Design the floor tub of a 23 kg outdoor robot; five a year. Datum: x rearward from the drive axle, y from the centre line, z from the floor's underside. Ends meet a front wall at x −88, over a 2 mm apron at x −86 (M5 at z 26, y ±60, ±92) and rear posts at x 303 (M4 at y ±98, z 60). Side posts take M4 at x 6, 20 (z 59) and 292 (z 60). Axles cross at z 40, 17 mm thick outboard of their blocks at y ±85: M6 and 4 mm dowels at x ±19, M5 at x 0, screws 8 either side. Caster blocks bolt outside at x 267.25, z 28, four M5 on 26 × 14. Inside: two strapped 2.6 kg batteries, 151 × 65, at x 207.5, y ±70.5, each drawn out rearward through the middle; a 206 wide converter (M4 at x 100, y ±80); a circuit board 12 up (M3 on 90 × 70 at x 12); a holder (M3 at x −66, y −68, 12). Splashes must drain.

Nearly everything fastens to this piece, so I want floor and walls in one. It is 3 mm 5052-H32, laser-cut, folded and powder-coated, which needs no tool of its own for five a year. Each bend takes 6 mm of the width. The 206 mm converter must lie flat between them, so the tray is 220 mm wide outside and leaves 208 mm flat.

The walls are 67 mm high, which the rear posts' four M4 clinch nuts at z 60 decide. Such a nut needs 6.9 mm to the edge and has 7 mm here. Walls of 66 mm would suit the plain holes at 59, but leave these nuts 6 mm, and pressing them in would bulge the edge. The robot's rear panel stands on these walls, so I ask its designer to take 1 mm off its lower edge and leave the rest of it where it is. The end walls are folded first, then the sides, and the corners stay open. The rear wall has a 76 mm gap down to the floor, through which a 65 mm battery passes.

The axles go through 20 mm holes with 1.5 mm of room all round, because the blocks locate them, not the sheet. Clinch nuts sit where rear posts, front wall and caster blocks are screwed on from outside. Four slots of 25 × 4 mm take the battery straps, and four 8 mm holes drain the floor.

The model, in build123d:

```python
"""Tray."""

import math
from build123d import *

LEFT, RIGHT = SIDES = (-1, 1)
UP, DOWN, FORE, AFT = (0, 0, 1), (0, 0, -1), (-1, 0, 0), (1, 0, 0)
THIN, THICK = 2, 3  # the two sheet gauges; each bends with an inner radius of its thickness
CLEAR = {2: 2.2, 2.5: 2.7, 3: 3.4, 4: 4.8, 5: 5.5, 6: 7, 10: 10.5}  # M4 and M6 are coarse: they line up across bends
CLINCH = {4: (5.4, 7.9, 2), 5: (6.4, 8.7, 2), 6: (8.7, 11, 4)}  # shank, body, height
STANDOFF_D = 4.2
INSERT_HOLE = 5.5
TRAY_FRONT, TRAY_REAR, TRAY_HALF, TRAY_Z, TRAY_TOP = -86, 303, 110, 60, 127  # the top edge lies 7 above the rear posts' clinch nuts, which need 6.9
TIE_SLOTS, TIE_SLOT_Z, SPARE_HOLE = (113, 236), 113, (166, 109)
WALL_DEEP = 20
WALL_T = 3
WALL_Z = 86
WALL_FRONT = TRAY_FRONT - THIN - WALL_DEEP
RAIL_TOP = 197
RAIL_SCREW_Y = 79
SHELF_Z = RAIL_TOP - 2 * THIN
POST_SCREW_X = 292
POST_SCREW_Z = 120
POST_SCREW_PITCH = 23
POST_SCREW_Y = 98
SWITCH_Z = 184
HATCH_HALF = 38
STOP_SCREW_Z = (SWITCH_Z, 225)
SUPPORT_X = 13
SUPPORT_Y = 92
SUPPORT_SCREW_Z = (208, 235)
BRACKET_X = 294
BRACKET_SCREW_Z = (217, 243)
DECK_TOP = 260
DECK_SCREW_OFF = 10
OUTRIGGER_X = 267
OUTRIGGER_PLAY = 0.5
STUB_DEEP = 15
STUB_Z = 88
STUB_X, STUB_SCREW_Z = OUTRIGGER_X + OUTRIGGER_PLAY / 2, 7
TYRE_R = 100
BOARD_T = 1.6
CLAMP_Y = 85
CLAMP_BOLT_X = 19
CLAMP_BOLT_Y = 8
DOWEL_D = 4
BEAM_Z = TRAY_Z - THICK
SERVO_HALF = 17
HORN_Z = 19
FORK_LONG = 28
SIDE_BRACKET_LONG = 40
ARM_Z, UPPER_LONG, ELBOW_OFFSET, FOREARM_LONG = 80, 128, 24, 124
SHOULDER_ANGLE, ELBOW_ANGLE, WRIST_ANGLE = 3, 46, -49
HAND_SERVO_Z = FORK_LONG + THICK + SERVO_HALF
CRANK_Z = HAND_SERVO_Z + HORN_Z
CRANK_T = 4
CRANK_R = 18
LINK_LONG = 35
CRANK_ANGLE = 4
PIVOT_Z = CRANK_Z + CRANK_T
FINGER_Z = 78.5
FINGER_SCREW_X = 22.5
FINGER_BASE_T = 4
BATTERY = (151, 65, 94)
BATTERY_X = 207.5
BATTERY_Y = 70.5
STRAP_WIDE = 20
CONVERTER_X = 100
CONTROLLER_X = 184
POWER_BOARD_X = 12
POWER_STANDOFF = 12
POWER_HOLES = [(x, y) for x in (-45, 45) for y in (-35, 35)]
BUS_BOARD_X = -58
BUS_BOARD_Y = -31
BUS_BOARD_Z = 176
BUS_HOLES = [(x, y) for x in (-35, 35) for y in (-25, -8)]
HOLDER_X = -76
HOLDER_Y = -28
COMPUTER_X, COMPUTER_Y, COMPUTER_STANDOFF = -2, -27.5, 20
COMPUTER_HOLES = [(x, y) for x in (-24.5, 24.5) for y in (-19, 39)]  # 58 x 49
CASE_X = -54
CASE_Y = 44
CASE_SCREW_AT = (6.5, 22)


def seat(point, out):
    """The place of a screw whose head bears at point and looks along out."""
    return Plane(point, z_dir=out).location


def behind(screws, grip):
    """The places of the nuts at the far side of what these screws grip."""
    return [screw * Pos(0, 0, -grip) * Rot(180, 0, 0) for screw in screws]


def both(by_side):
    return by_side[LEFT] + by_side[RIGHT]


def polar(radius, angle):
    return radius * math.cos(math.radians(angle)), radius * math.sin(math.radians(angle))


def jaw(angle):
    """How far a slider stands from the hand's middle at this crank angle."""
    across, along = polar(CRANK_R, angle)
    return along + math.sqrt(LINK_LONG**2 - across**2)


TRAY = Pos(0, 0, TRAY_Z)
STOP_FRONT = TRAY_REAR + THIN
SHOULDER = Location((WALL_FRONT - THIN - SERVO_HALF - HORN_Z - SIDE_BRACKET_LONG, 0, ARM_Z), (0, -90, 0))
UPPER_ARM = SHOULDER * Rot(0, SHOULDER_ANGLE, 0)
ELBOW = UPPER_ARM * Location((ELBOW_OFFSET, 0, UPPER_LONG), (0, 90, 0))
FOREARM = ELBOW * Rot(0, ELBOW_ANGLE, 0)
WRIST = FOREARM * Pos(0, 0, FOREARM_LONG)
HAND = WRIST * Rot(0, WRIST_ANGLE, 0)
HALF = {side: HAND * Rot(0, 0, 90 - side * 90) for side in SIDES}
JAW, (PIN_X, PIN_Y) = jaw(CRANK_ANGLE), polar(CRANK_R, CRANK_ANGLE)
CRANK_PIN = {side: HALF[side] * Pos(PIN_X, PIN_Y, PIVOT_Z) for side in SIDES}
SLIDER_PIN = {side: HALF[side] * Pos(0, JAW, PIVOT_Z) for side in SIDES}
FINGER = {side: HALF[side] * Pos(0, JAW, FINGER_Z) for side in SIDES}
POWER_BOARD = Pos(POWER_BOARD_X, 0, TRAY_Z + POWER_STANDOFF)
BUS_BOARD = Plane((BUS_BOARD_X, BUS_BOARD_Y, BUS_BOARD_Z), x_dir=(0, 1, 0), z_dir=AFT).location
COMPUTER = Pos(COMPUTER_X, COMPUTER_Y, SHELF_Z + COMPUTER_STANDOFF)
CASE = Pos(CASE_X, CASE_Y, SHELF_Z + THIN)
POST_ROW = {s: [seat((POST_SCREW_X, s * (TRAY_HALF + THIN), POST_SCREW_Z + k * POST_SCREW_PITCH), (0, s, 0)) for k in range(4)] for s in SIDES}
POST_BACK = {s: [seat((TRAY_REAR + THIN, s * POST_SCREW_Y, z), AFT) for z in ((POST_SCREW_Z, SWITCH_Z) if s == LEFT else (POST_SCREW_Z,))] for s in SIDES}
STOP_SCREWS = [seat((STOP_FRONT + THICK, POST_SCREW_Y, z), AFT) for z in STOP_SCREW_Z]  # the lower one also holds the panel
FRONT_POST_SCREWS = {s: [seat((SUPPORT_X + x, s * TRAY_HALF, POST_SCREW_Z - 1), (0, s, 0)) for x in (-7, 7)] for s in SIDES}
FOOT_SCREWS = {s: [seat((SUPPORT_X + x, s * RAIL_SCREW_Y, RAIL_TOP + THIN), UP) for x in (-7, 7)] for s in SIDES}
SUPPORT_SCREWS = {s: [seat((SUPPORT_X, s * SUPPORT_Y, z), (0, s, 0)) for z in SUPPORT_SCREW_Z] for s in SIDES}
BRACKET_SCREWS = {s: [seat((BRACKET_X, s * (TRAY_HALF + 2 * THIN), z), (0, s, 0)) for z in BRACKET_SCREW_Z] for s in SIDES}
FRONT_SHELF_SCREWS = {s: [seat((x, s * RAIL_SCREW_Y, RAIL_TOP), UP) for x in (-40, -12)] for s in SIDES}
REAR_SHELF_SCREWS = {s: [seat((CONTROLLER_X + x, s * RAIL_SCREW_Y, RAIL_TOP), UP) for x in (-65, 65)] for s in SIDES}
FRONT_DECK_SCREWS = {s: [seat((SUPPORT_X - DECK_SCREW_OFF, s * (SUPPORT_Y + 11), DECK_TOP), UP)] for s in SIDES}
REAR_DECK_SCREWS = {s: [seat((BRACKET_X, s * (TRAY_HALF - 10), DECK_TOP), UP)] for s in SIDES}
WALL_SCREWS = [seat((TRAY_FRONT - THIN - WALL_T, y, WALL_Z), FORE) for y in (-92, -60, 60, 92)]
STUB_SCREWS = {s: [seat((STUB_X + x, s * (TRAY_HALF + STUB_DEEP), STUB_Z + e * STUB_SCREW_Z), (0, s, 0)) for x in (-13, 13) for e in SIDES] for s in SIDES}
CLAMP_SCREWS = {s: [seat((0, s * CLAMP_Y + y, BEAM_Z), DOWN) for y in (-CLAMP_BOLT_Y, CLAMP_BOLT_Y)] for s in SIDES}
CLAMP_BOLTS = {s: [seat((x, s * CLAMP_Y + y, BEAM_Z), DOWN) for x in (-CLAMP_BOLT_X, CLAMP_BOLT_X) for y in (-CLAMP_BOLT_Y, CLAMP_BOLT_Y)] for s in SIDES}
DOWELS = {s: [seat((x, s * CLAMP_Y, TRAY_Z), DOWN) for x in (-CLAMP_BOLT_X, CLAMP_BOLT_X)] for s in SIDES}
CONVERTER_SCREWS = [seat((CONVERTER_X, y, TRAY_Z), DOWN) for y in (-80, 80)]
HOLDER_SCREWS = [seat((HOLDER_X + 10, HOLDER_Y + y, TRAY_Z), DOWN) for y in (-40, 40)]
POWER_STANDOFFS = [POWER_BOARD * Pos(x, y, -POWER_STANDOFF) for x, y in POWER_HOLES]
BUS_SCREWS = [BUS_BOARD * Pos(x, y, BOARD_T) for x, y in BUS_HOLES]
COMPUTER_STANDOFFS = [COMPUTER * Pos(x, y, -COMPUTER_STANDOFF) for x, y in COMPUTER_HOLES]
CASE_SCREWS = [CASE * seat((e * CASE_SCREW_AT[0], e * CASE_SCREW_AT[1], -THIN), DOWN) for e in SIDES]
FINGER_SCREWS = {s: [FINGER[s] * Pos(x, 0, FINGER_BASE_T) for x in (-FINGER_SCREW_X, FINGER_SCREW_X)] for s in SIDES}


def sunk(screws, grip):
    """The places of the inserts under what these screws grip."""
    return [screw * Pos(0, 0, -grip) for screw in screws]


HANDED = {LEFT: "Left", RIGHT: "Right"}
NUMBER = {LEFT: 1, RIGHT: 2}
PRESSED = [
    ("Tray-1", "Clinch nut M4", behind([row[s][0] for row in (POST_ROW, POST_BACK) for s in SIDES], THIN + THICK)),
    ("Tray-1", "Clinch nut M5", behind(WALL_SCREWS, WALL_T + THIN + THICK) + behind(both(STUB_SCREWS), STUB_DEEP + THICK)),
    ("Tray-1", "Board standoff", POWER_STANDOFFS),
    ("Rear panel-1", "Clinch nut M4", behind([screw for s in SIDES for screw in POST_ROW[s][1:3] + POST_BACK[s][1:]], 2 * THIN) + behind(STOP_SCREWS[:1], THICK + 2 * THIN)),
    ("Right rear post-1", "Clinch nut M4", behind(STOP_SCREWS[1:], THICK + THIN)),
    ("Front shelf-1", "Clinch nut M4", behind(both(FRONT_SHELF_SCREWS), 2 * THIN)),
    ("Front shelf-1", "Computer standoff", COMPUTER_STANDOFFS),
    ("Rear shelf-1", "Clinch nut M4", behind(both(REAR_SHELF_SCREWS), 2 * THIN)),
    ("Board holder-1", "Insert M3", sunk(HOLDER_SCREWS, THICK) + sunk(BUS_SCREWS, BOARD_T)),
    ("Converter case-1", "Insert M3", sunk(CASE_SCREWS, THIN)),
    ("Crank-1", "Insert M2.5", list(CRANK_PIN.values())),
    *((f"{HANDED[s]} rail-1", "Clinch nut M4", behind(POST_ROW[s][3:], 2 * THIN)) for s in SIDES),
    *((f"{HANDED[s]} rear post-1", "Clinch nut M4", behind(BRACKET_SCREWS[s], 2 * THIN)) for s in SIDES),
    *((f"Front post-{NUMBER[s]}", "Clinch nut M4", behind(FRONT_POST_SCREWS[s], THICK + THIN) + behind(FOOT_SCREWS[s], 3 * THIN)) for s in SIDES),
    *((f"Deck foot-{NUMBER[s]}", "Clinch nut M4", behind(SUPPORT_SCREWS[s], 2 * THIN)) for s in SIDES),
    *((f"Deck support-{NUMBER[s]}", "Clinch nut M6", behind(FRONT_DECK_SCREWS[s], THICK + THIN)) for s in SIDES),
    *((f"Deck bracket-{NUMBER[s]}", "Clinch nut M6", behind(REAR_DECK_SCREWS[s], THICK + THIN)) for s in SIDES),
    *((f"Slider-{NUMBER[s]}", "Insert M2.5", [SLIDER_PIN[s]]) for s in SIDES),
    *((f"Slider-{NUMBER[s]}", "Insert M3", sunk(FINGER_SCREWS[s], FINGER_BASE_T)) for s in SIDES),
]


def slab(xs, ys, zs, mode=Mode.ADD):
    """A box between two values on each axis."""
    with Locations(tuple(sum(span) / 2 for span in (xs, ys, zs))):
        Box(*(abs(b - a) for a, b in (xs, ys, zs)), mode=mode)


def prism(plane, points, span, mode=Mode.ADD):
    """An outline on a plane, drawn out between two offsets; a third number rounds that corner."""
    with BuildSketch(plane.offset(span[0])) as outline:
        Polygon(*(point[:2] for point in points), align=None)
        for x, y, *radius in points:
            if radius:
                fillet(outline.vertices().sort_by_distance((x, y, 0))[0], radius[0])
    extrude(outline.sketch, span[1] - span[0], dir=plane.z_dir, mode=mode)


def fold(corner, along, out, up, t, span, leg):
    """A flange at a right angle. corner lies where the outer faces would meet; the bend covers span on the axis along; leg is the flange's height, or its outline as (along, up)."""
    corner, along, out, up = map(Vector, (corner, along, out, up))
    with BuildSketch(Plane(corner + (up - out) * 2 * t + along * span[0], x_dir=out, z_dir=up.cross(out))) as bend:
        Circle(2 * t)
        Circle(t, mode=Mode.SUBTRACT)
        Rectangle(2 * t, 2 * t, align=Align.MIN, mode=Mode.INTERSECT)
    extrude(bend.sketch, span[1] - span[0], dir=along)
    outline = leg if isinstance(leg, list) else [(span[1], leg, 2), (span[0], leg, 2)]
    face = Plane(corner - out * t / 2, x_dir=along, z_dir=along.cross(up))
    prism(face, [(span[0], 2 * t), (span[1], 2 * t), *outline], (-t / 2, t / 2))


def pierce(screws, d, place, depth=10):
    """Through holes for these screws in the piece that stands at place."""
    with Locations(*(place.inverse() * screw * Pos(0, 0, (1 - depth) / 2) for screw in screws)):
        Cylinder(d / 2, depth + 1, mode=Mode.SUBTRACT)


def pressed_holes(host, place):
    """The holes for what is pressed into this copy."""
    for name, fastener, places in PRESSED:
        if name == host and fastener.startswith("Clinch"):
            pierce(places, CLINCH[int(fastener[-1])][0], place, 4)
        elif name == host and fastener.startswith("Insert"):
            pierce(places, float(fastener.partition("M")[2]) + 1, place, INSERT_HOLE)
        elif name == host:
            pierce(behind(places, 0), STANDOFF_D, place, 4)


X = (1, 0, 0)
Y = (0, 1, 0)

high, bend = TRAY_TOP - TRAY_Z, 2 * THICK
front, rear, half = TRAY_FRONT + bend, TRAY_REAR - bend, TRAY_HALF - bend
with BuildPart() as part:
    slab((front, rear), (-half, half), (0, THICK))
    for side in SIDES:
        wall = [(rear - 1, 8), (TRAY_REAR - 2, 8), (TRAY_REAR - 2, high, 2), (TRAY_FRONT, high, 2), (TRAY_FRONT, 8), (front + 1, 8)]
        fold((0, side * TRAY_HALF, 0), X, (0, side, 0), UP, THICK, (front + 1, rear - 1), wall)
    end = [(half - 1, 8), (half + 2.5, 8), (half + 2.5, high, 2)]
    fold((TRAY_FRONT, 0, 0), Y, FORE, UP, THICK, (1 - half, half - 1), end + [(-y, *rest) for y, *rest in end[::-1]])
    for side in SIDES:
        fold((TRAY_REAR, 0, 0), (0, side, 0), AFT, UP, THICK, (HATCH_HALF, half - 1), [*end, (HATCH_HALF, high, 5)])
    with BuildSketch(Plane.XZ):
        with Locations((0, TYRE_R - TRAY_Z)):
            Circle(10)  # the axles pass here
        with Locations(*((x, TIE_SLOT_Z - TRAY_Z) for x in TIE_SLOTS)):
            SlotOverall(16, 4)
        with Locations((SPARE_HOLE[0], SPARE_HOLE[1] - TRAY_Z)):
            Circle(2)
    extrude(amount=TRAY_HALF, both=True, mode=Mode.SUBTRACT)
    with BuildSketch():  # strap slots and drains
        with Locations(*((BATTERY_X + e * (BATTERY[0] / 2 + 1.5), side * BATTERY_Y) for e in SIDES for side in SIDES)):
            SlotOverall(STRAP_WIDE + 5, 4, rotation=90)
        with Locations(*((x, side * 88) for x in (-50, 60) for side in SIDES)):
            Circle(4)
    extrude(amount=THICK, mode=Mode.SUBTRACT)
    pierce(HOLDER_SCREWS, CLEAR[3], TRAY)
    pierce(both(FRONT_POST_SCREWS) + CONVERTER_SCREWS, CLEAR[4], TRAY)
    pierce(both(CLAMP_SCREWS), CLEAR[5], TRAY)
    pierce(both(CLAMP_BOLTS), CLEAR[6], TRAY)
    pierce(both(DOWELS), DOWEL_D + 0.2, TRAY)
    pressed_holes("Tray-1", TRAY)

result = part.part
```
